Behind a dispensing pump's head, a NEMA 23 stepper of 0.69 kg and 1.2 N·m has to sit in line with the rotor shaft. From the shaft's axis and the head's rear face, the head offers a 22 mm bore, with a sprung 608 bearing 3 mm inside, and M3 threads at ±13 mm across and ±7 mm up; the shaft ends 25.5 mm back, the motor's shaft is 21 mm long, and each enters a 25 × 30 mm coupling by 8 mm, with set screws 21.5 and 43.5 mm back. A 32 mm index disc starts 8 mm back and is read from above by an M5 sensor at 9.5 mm, a crank and link sweep 3 mm behind the head from 16.5 mm above the axis upwards, and a board tray rests 30 mm above the axis on M3 screws at ±14 mm, 54.5 mm back. Yearly need: 300.

Shaft end, coupling and motor shaft set the length: 25.5 + (30 − 2 × 8) + 21 = 60.5 mm. The mount is a 60 mm square block of 6061-T6, milled and anodised, whose flat top carries the tray.

A 21.96 mm spigot enters the head's bearing bore, and a 38.15 mm bore takes the motor's 38.1 mm pilot, so both ends are centred. The spigot stops 0.1 mm short of the rear bearing, so that it does not work against the bearing's spring; the 17 mm hole through it clears the inner ring.

Four M3 screws hold the 6 mm front wall, reached through the large bore. They share the torque at 1,200 / (4 × 14.8) = 20 N each. Their heads are sunk 3.2 mm, because left proud they would strike the index disc.

A step 3.5 mm deep across the upper front clears crank and link by 0.5 mm. A 12 × 32 mm slot in the top gives a key access to both coupling screws, and a hole ahead of it takes the sensor.

The model, in build123d:

```python
"""Motor mount. About the rotor's axis, with z up; y runs backward, and the head's rear face lies at y = 48.5."""

from build123d import *

HEAD_BACK = 48.5
MAIN_BEARING = (8, 12.5, 22, 7)
SEAT_D = MAIN_BEARING[2]
SPIGOT_Y, MOTOR_Y, MOUNT_W, MOUNT_WALL = 45.6, 109, 60, 6
MOUNT_SCREWS = [(x, z) for x in (-13, 13) for z in (-7, 7)]
PILOT_D = 38.1
MOTOR_HOLES = 47.14
MOTOR_SCREWS = [(x * MOTOR_HOLES / 2, z * MOTOR_HOLES / 2) for x in (-1, 1) for z in (-1, 1)]
DISC_Y = 56.5
DISC_T = 3
DISC_D = 32
SENSOR_Y = DISC_Y + DISC_T / 2
ACCESS_Y, ACCESS_L, ACCESS_W = 81, 32, 12
RELIEF_Z, RELIEF_DEPTH = 14, 3.5  # room in the mount for crank and link
TRAY_SCREWS = [(-14, 103), (14, 103)]
TAP_DRILL = {3: 2.5, 4: 3.3, 5: 4.5}
RIGHT = (1, 0, 0)
FORE = (0, -1, 0)
AFT = (0, 1, 0)
DOWN = (0, 0, -1)
UP = (0, 0, 1)
ON_BASE = (Align.CENTER, Align.CENTER, Align.MIN)


def at(x, y, z, way=UP):
    """A place whose z points the given way."""
    return Location(Plane((x, y, z), x_dir=UP if way[2] == 0 else RIGHT, z_dir=way))


def front(y):
    return Plane.XZ.offset(-y)


def span(xs, ys, radius=0, mode=Mode.ADD):
    """A rectangle between two pairs of limits."""
    with Locations((sum(xs) / 2, sum(ys) / 2)):
        size = abs(xs[1] - xs[0]), abs(ys[1] - ys[0])
        return RectangleRounded(*size, radius, mode=mode) if radius else Rectangle(*size, mode=mode)


def drill(places, d, depth):
    with Locations(*places):
        Cylinder(d / 2, depth, align=ON_BASE, mode=Mode.SUBTRACT)


def tap(places, d, depth):
    """A blind thread with its deeper core hole."""
    drill(places, d, depth)
    drill(places, TAP_DRILL[d], depth + 2)


half = MOUNT_W / 2
with BuildPart() as mount:
    with BuildSketch(front(HEAD_BACK)):
        Rectangle(MOUNT_W, MOUNT_W)
    extrude(amount=HEAD_BACK - MOTOR_Y)
    with BuildSketch(front(HEAD_BACK)):
        span((-half, half), (RELIEF_Z, half))
    extrude(amount=-RELIEF_DEPTH, mode=Mode.SUBTRACT)
    with BuildSketch(front(HEAD_BACK)):
        Circle(SEAT_D / 2 - 0.02)
    extrude(amount=HEAD_BACK - SPIGOT_Y)
    floor = HEAD_BACK + MOUNT_WALL
    drill([at(0, floor, 0, AFT)], PILOT_D + 0.05, MOTOR_Y)
    drill([at(0, SPIGOT_Y, 0, AFT)], 17, MOTOR_Y)
    drill([at(x, floor, z, FORE) for x, z in MOUNT_SCREWS], 3.4, MOUNT_WALL)
    drill([at(x, floor, z, FORE) for x, z in MOUNT_SCREWS], 6.5, 3.2)
    tap([at(x, MOTOR_Y, z, FORE) for x, z in MOTOR_SCREWS], 4, 9)
    tap([at(x, y, half, DOWN) for x, y in TRAY_SCREWS], 3, 6.5)
    drill([at(0, SENSOR_Y, half, DOWN)], 5, half - DISC_D / 2)
    with BuildSketch(Plane.XY.offset(half)):
        with Locations((0, ACCESS_Y)):
            SlotOverall(ACCESS_L, ACCESS_W, rotation=90)
    extrude(amount=-half, mode=Mode.SUBTRACT)

result = mount.part
```
